A cart's wheel bearing housings bolt up against level seats on a welded frame that is too large to machine. Design that seat.

Datum: along the cart from the girder's step; across from the wheel's middle plane.
- Above: a girder web, 55 to 80 mm across, to which the seat is welded. On half the seats a second plate reaches to 105 mm, notched over the bolt.
- Below: an upright plate is welded under the first 25 mm. The housing's face covers 27 to 287 mm along and 61 to 125 mm across, with shims between.
- One M16 bolt comes from below at 259 mm along, 100 mm across.
- On those same seats, a 12 mm dowel at 77 mm along, 100 mm across must fix the housing across the track but leave it free lengthwise.
- Load: 30 kN upward.
- 800 a year.

Since the frame can't go on a machine, the accuracy has to come from a jig, and the seat must offer something to pin. A slot 18 mm long and 12.2 mm wide does this. It takes the jig's pin during welding and, on half the seats, the housing's dowel afterwards. It holds position across the track and leaves the length to the shims.

The plate is 300 x 75 mm. It starts flush with the web's inner face and reaches at least 5 mm past the housing on every side. At 25 mm of S235, the M16 bolt gets a thread of one and a half diameters, so no nut has to be held from above.

The blank is laser-cut, and the slot is milled while it is still loose. The thread is drilled and tapped only after welding, through the jig, so that weld shrinkage doesn't move it.

The model, in CadQuery:

```python
"""Top seat. x = 0 is the girder's step; y = 0 is the seat's middle, 92.5 from the wheel's middle plane, and +y points away from the wheel."""

import cadquery as cq

PLATE = 25  # all structural plate
AXLE_Y = 1450
BOX_IN = 110  # between a girder's webs
HOUSING_OFF = 61
HOUSING_BACK = 110
TOP_BOLT = 122
BOLT_AT = 39
DOWEL_D = 12
DOWEL_AT = -60
SEAT_W, TOP_SEAT_L, DOWEL_SLOT = 75, 300, 18
SHIM = 2  # the middle of a pack of 0.5 to 3.5; the seats are welded last, on one jig, and the packs take up what then springs
SEAT_Y = AXLE_Y - HOUSING_BACK - SHIM - PLATE  # where the girder steps up
SEAT_BOLT_Y = HOUSING_OFF + BOLT_AT - (BOX_IN + SEAT_W) / 2  # off a seat's middle, away from the wheel
TOP_SEAT_BOLT = (AXLE_Y - SEAT_Y + TOP_BOLT, SEAT_BOLT_Y)
TOP_SEAT_DOWEL = (AXLE_Y - SEAT_Y + DOWEL_AT, SEAT_BOLT_Y)

seat = (
    cq.Workplane("XY")
    .box(TOP_SEAT_L, SEAT_W, PLATE, centered=(False, True, True))
    .faces(">Z")
    .workplane(origin=(0, 0, 0))
    .pushPoints([TOP_SEAT_BOLT])
    .hole(16)  # M16
    .pushPoints([TOP_SEAT_DOWEL])
    .slot2D(DOWEL_SLOT, DOWEL_D + 0.2)  # takes the jig's pin, and then an outer housing's dowel
    .cutThruAll()
)

result = seat
```
